Design the outer skin of a prosthetic thumb's long segment. It covers the drive; metal parts inside carry the grip. Datum: base joint axis. x is toward the back, z toward the tip.

- Motor, 10 mm across, at x = 5. Drive tube in a ring of 5.8 mm radius at x = -5, with a boss of 3.8 mm radius at x = -8.
- The drive's block has an M2 thread at x = 7.6, z = 35.5, facing back.
- The end segment turns about x = 2, z = 48. Keep 7.5 mm round it clear, and all palmward of it above z = 40.
- A steel link sweeps the layer y = -6.8 to -8.3. It slants from about x = 7, z = 0 to x = -5, z = 47.
- Motor leads run at y = 0 to 8.
- A 4 mm tension spring, 8 N, hooks on at x = 6.2, y = 7.2, z = 37.5. It comes from the bracket's tail near x = 7, y = 9.8, which swings between z = 4 and -4.
- A fixed barrel needs x + z below 3.5 clear.
- A stretched rubber cuff must stay on, its lip just above z = 20.6.

Visible and handled daily. 400 a year.

Almost every inner surface follows a neighbour: two joined bores for motor and drive tube, a slanted slot for the link, and ways for leads and spring. They run in different directions, which a mould could form only with several slides. Powder printing in PA12 makes them in one piece, and 400 a year don't call for a tool.

The skin runs from z = 9 to 41. It is 25.7 mm deep and 22.7 mm wide at the base, and narrows toward the tip. In front of the boss about 1 mm of wall remains, which is enough for a cover that carries no grip load. Beside the spring, just above z = 20.6, a skin that ran straight up from the base would leave only about 0.65 mm, less than the 0.8 mm usual for printed PA12. So it stands 0.3 mm further out there, and about 0.9 mm remains. The cuff's lip stretches less than 1% more for it.

One M2 screw from the back, countersunk, holds it to the drive's block. A 2 mm hole from the back takes a pin for the spring's hook. A rib 0.8 mm high, from z = 19.2 to 20.6, keeps the cuff's lip from slipping off. The palm-side corner is cut away to pass the barrel.

It is smoothed and lacquered.

The model, in FreeCAD:

```python
"""Thumb shell."""

import math
import FreeCAD as App
import Part
from FreeCAD import Vector

THUMB_LEAN = 36
THUMB_JOINT = (2, 48)
ROD_PIN_D = 2
NUT_X = -7
MODULE = 0.4
TEETH = 25
MOTOR_X = NUT_X + MODULE * TEETH
BRIDGE_Z = -15.5
FORK_IN = 8.5
FORK_OUT = 11
SPRING_TAIL = (7.5, 105)
TAIL_R = 2.2
SPRING_ANCHOR = (6.2, 7.2, 37.5)
THUMB_SPRING_D = 4
THUMB_ROD_Y, THUMB_ROD_T = -6.8, 1.5
SHELL_SCREW = (7.4, -12.5)
KEY_BOSS = (NUT_X - 3, 0, 3.8)
THUMB_ROWS = [(9, -13.1, 12.6, -10.9, 11.8, 3.2, 3.2, 3.2, 4.5), (22, -13.1, 12, -10.5, 12.1, 3, 2.8, 3, 4.5), (34, -13.1, 11.4, -10, 11, 3, 2.8, 3, 4.5),
              (41, -13, 10.6, -9.9, 10.6, 3.2, 3, 3.2, 4.5)]  # at z = 22 it stands out, for 0.9 mm of wall beside the spring
CUFF_Z = 20.6
CUFF_RIB = (0.8, 1.4)


def polar(radius, angle):
    """(x, z) of a point, its angle counted from +Z toward +X."""
    return radius * math.sin(math.radians(angle)), radius * math.cos(math.radians(angle))


def aim(origin, way):
    return App.Placement(Vector(origin), App.Rotation(Vector(0, 0, 1), Vector(way)))


def outline(corners):
    """A face round (u, v, radius) circles, taken anticlockwise; radius 0 is a sharp corner."""
    rings = [(Vector(c[0], c[1], 0), c[2] if len(c) > 2 else 0) for c in corners]
    lines = []
    for (a, ra), (b, rb) in zip(rings, rings[1:] + rings[:1]):
        turn = App.Rotation(Vector(0, 0, 1), -math.degrees(math.acos((ra - rb) / (b - a).Length)))
        out = turn.multVec((b - a).normalize())
        lines.append((a + out * ra, b + out * rb))
    edges = []
    for (a, b), (c, d), (centre, r) in zip(lines, lines[1:] + lines[:1], rings[1:] + rings[:1]):
        edges.append(Part.LineSegment(a, b).toShape())
        if (c - b).Length > 1e-6:
            out = ((b - a).normalize() - (d - c).normalize()).normalize()
            edges.append(Part.Arc(b, centre + out * r, c).toShape())
    return Part.Face(Part.Wire(edges))


def along_y(corners, y0, y1):
    """A prism of an (x, z) outline."""
    face = outline(corners)
    face.Placement = App.Placement(Vector(0, y0, 0), App.Rotation(Vector(1, 0, 0), 90))
    return face.extrude(Vector(0, y1 - y0, 0))


def along_z(corners, z0, z1):
    """A prism of an (x, y) outline."""
    return outline(corners).translated(Vector(0, 0, z0)).extrude(Vector(0, 0, z1 - z0))


def oblong(u0, u1, v0, v1, r=0):
    return [(u0 + r, v0 + r, r), (u1 - r, v0 + r, r), (u1 - r, v1 - r, r), (u0 + r, v1 - r, r)]


def turned(profile):
    """A solid of (radius, z) corners about Z."""
    points = [Vector(r, 0, z) for r, z in profile]
    face = Part.Face(Part.makePolygon(points + points[:1]))
    return face.revolve(Vector(0, 0, 0), Vector(0, 0, 1), 360)


def running(steps):
    """Running totals of the steps, from 0."""
    run = [0]
    for step in steps:
        run.append(run[-1] + step)
    return run


def step_at(run, s):
    """Index of the step in which the running total reaches s."""
    return min(sum(r <= s for r in run), len(run) - 1) - 1


def even(rows, count):
    """Rows at even steps, on curves that pass through the given ones and never overshoot them."""
    steps = [math.hypot(b[0] - a[0], max(abs(v - u) for u, v in zip(a[1:5], b[1:5]))) for a, b in zip(rows, rows[1:])]
    rates = [[(v - u) / h for u, v in zip(a, b)] for a, b, h in zip(rows, rows[1:], steps)]
    slopes = [rates[0], *([2 * p * q / (p + q) if p * q > 0 else 0 for p, q in zip(a, b)] for a, b in zip(rates, rates[1:])), rates[-1]]
    run, out = running(steps), []
    for i in range(count):
        s = i * run[-1] / (count - 1)
        k = step_at(run, s)
        t, h = (s - run[k]) / steps[k], steps[k]
        out.append([(1 + 2 * t) * (1 - t) ** 2 * a + t * (1 - t) ** 2 * h * p + t * t * (3 - 2 * t) * b + t * t * (t - 1) * h * q
                    for a, b, p, q in zip(rows[k], rows[k + 1], slopes[k], slopes[k + 1])])
    return out


def spline(points, start, end):
    """A smooth cubic edge through points one parameter step apart, with the given derivatives at its ends."""
    last = len(points) - 1
    slopes = [start] + [Vector(0, 0, 0) for _ in range(last - 1)] + [end]
    for _ in range(40):
        for i in range(1, last):
            slopes[i] = ((points[i + 1] - points[i - 1]) * 3 - slopes[i - 1] - slopes[i + 1]) * 0.25
    after = [p + m * (1 / 3) for p, m in zip(points, slopes)]
    before = [p - m * (1 / 3) for p, m in zip(points, slopes)]
    poles = [points[0], after[0], *(after[i] * 2 - before[i + 1] for i in range(1, last)), before[last], points[last]]
    curve = Part.BSplineCurve()
    curve.buildFromPolesMultsKnots(poles, [4] + [1] * (last - 1) + [4], [float(i) for i in range(last + 1)], False, 3)
    return curve.toShape()


def section(row, points=12):
    """The outline of a row: two halves that meet on its middle plane."""
    z, x0, x1, y0, y1, *corners = row
    x, y, half = (x0 + x1) / 2, (y0 + y1) / 2, (x1 - x0) / 2
    edges = []
    for wide, (palm, back) in ((y1 - y, corners[1::2]), (y0 - y, corners[::2])):
        fine = []
        for k in range(401):
            c, s = math.cos(k * math.pi / 400), abs(math.sin(k * math.pi / 400))
            n = back if c > 0 else palm
            r = (abs(c) ** n + s**n) ** (-1 / n)
            fine.append(Vector(x + half * c * r, y + wide * s * r, z))
        run = running([(b - a).Length for a, b in zip(fine, fine[1:])])
        through = [fine[0]]
        for k in range(1, points):
            s = run[-1] * k / points
            i = step_at(run, s)
            through.append(fine[i] + (fine[i + 1] - fine[i]) * ((s - run[i]) / (run[i + 1] - run[i])))
        through.append(fine[-1])
        way = Vector(0, math.copysign(run[-1] / points, wide), 0)
        edges.append(spline(through, way, way * -1))
    return Part.Wire(edges)


def skin(rows, wall=0, count=12):
    """A smooth solid along Z through rows, smaller all round by wall."""
    rows = even(rows, count)
    near = [(rows[max(k - 1, 0)], rows[min(k + 1, len(rows) - 1)]) for k in range(len(rows))]
    rows = [(r[0], *(r[i] + wall * math.hypot(1, (b[i] - a[i]) / (b[0] - a[0])) * (1 if i % 2 else -1) for i in range(1, 5)), *r[5:]) for r, (a, b) in zip(rows, near)]
    return Part.makeLoft([section(row) for row in rows], True, False, False, 8)


X = (1, 0, 0)
NEG_X = (-1, 0, 0)


def thumb_spring(lean):
    """Place in the thumb and length of its spring, from the edge of the bracket's tail to the pin."""
    x, z = polar(SPRING_TAIL[0], SPRING_TAIL[1] - lean)
    tail = Vector(x, (FORK_IN + FORK_OUT) / 2, z)
    span = Vector(SPRING_ANCHOR) - tail
    return aim(tail, span) * App.Placement(Vector(0, 0, TAIL_R), App.Rotation()), span.Length - TAIL_R - ROD_PIN_D / 2


def solid_of(profile):
    return turned([(0, profile[0][1]), *profile, (0, profile[-1][1])])


HOOK_AT = 4.8
THUMB_KNUCKLE_BACK = 5.6


def spring_pin_hole(depth=10):
    """Blind hole for the spring's pin, from its mouth."""
    r = ROD_PIN_D / 2
    mouth = Vector(SPRING_ANCHOR) + Vector(X) * (depth - HOOK_AT)
    room = turned([(0, 0), (r, 0), (r, depth), (0, depth + 0.39 * r)])
    return room.transformed(aim(mouth, NEG_X).toMatrix())


def screw_seat(top, way, d=2):
    """Clearance hole and countersink for a screw whose head ends at top."""
    seat = turned([(0, -2 * d), (d, -2 * d), (d, -0.05 * d), (0.55 * d, 0.4 * d), (0.55 * d, 3 * d), (0, 3 * d)])
    return seat.transformed(aim(top, way).toMatrix())


shell = skin(THUMB_ROWS, count=6)
rib = skin(THUMB_ROWS, -CUFF_RIB[0], count=6).common(Part.makeBox(40, 40, CUFF_RIB[1], Vector(-20, -20, CUFF_Z - CUFF_RIB[1])))
shell = shell.fuse(rib).removeSplitter()
shell = shell.cut(along_y([(-20, 5), (-1.5, 5), (-20, 23.5)], -13, 13))  # it passes the barrel
joint = Vector(THUMB_JOINT[0], 0, THUMB_JOINT[1])
front = [(NUT_X, 0, 6), (*KEY_BOSS[:2], KEY_BOSS[2] + 0.35), (NUT_X, 0, 6)]
shell = shell.cut(along_z([*front, (MOTOR_X, 0, 5.3)], -60, BRIDGE_Z).translated(joint))
shell = shell.cut(along_z([*front, (THUMB_KNUCKLE_BACK, -4.3, 0), (THUMB_KNUCKLE_BACK, 4.3, 0)], BRIDGE_Z - 1, 5).translated(joint))
shell = shell.cut(along_y([(0, 0, 7.6), (-20, 2, 0), (-20, -12, 0)], -12, 12).translated(joint))  # room for the end segment
shell = shell.cut(along_y([(2.6, 5), (9.8, 5), (0.2, 42), (-7.6, 42)], THUMB_ROD_Y - THUMB_ROD_T - 0.25, -3))  # way for the link
shell = shell.cut(along_y(oblong(-4, 5.5, 0, 33.5, 2), 0, 8.6))  # way for the leads
place, length = thumb_spring(THUMB_LEAN)
spring_way = solid_of([(THUMB_SPRING_D / 2 + 0.9, 0), (THUMB_SPRING_D / 2 + 0.1, length), (THUMB_SPRING_D / 2 + 0.1, length + 1.6), (1, length + 2.8)])
shell = shell.cut(spring_way.transformed(place.toMatrix()))  # way for the spring
shell = shell.cut(along_y(oblong(3.9, 9.7, 0, CUFF_Z - CUFF_RIB[1], 2), FORK_IN, 15))
shell = shell.cut(spring_pin_hole())
shell = shell.cut(screw_seat(joint + Vector(SHELL_SCREW[0], 0, SHELL_SCREW[1]), NEG_X))

result = shell.removeSplitter()
Part.show(result)
```
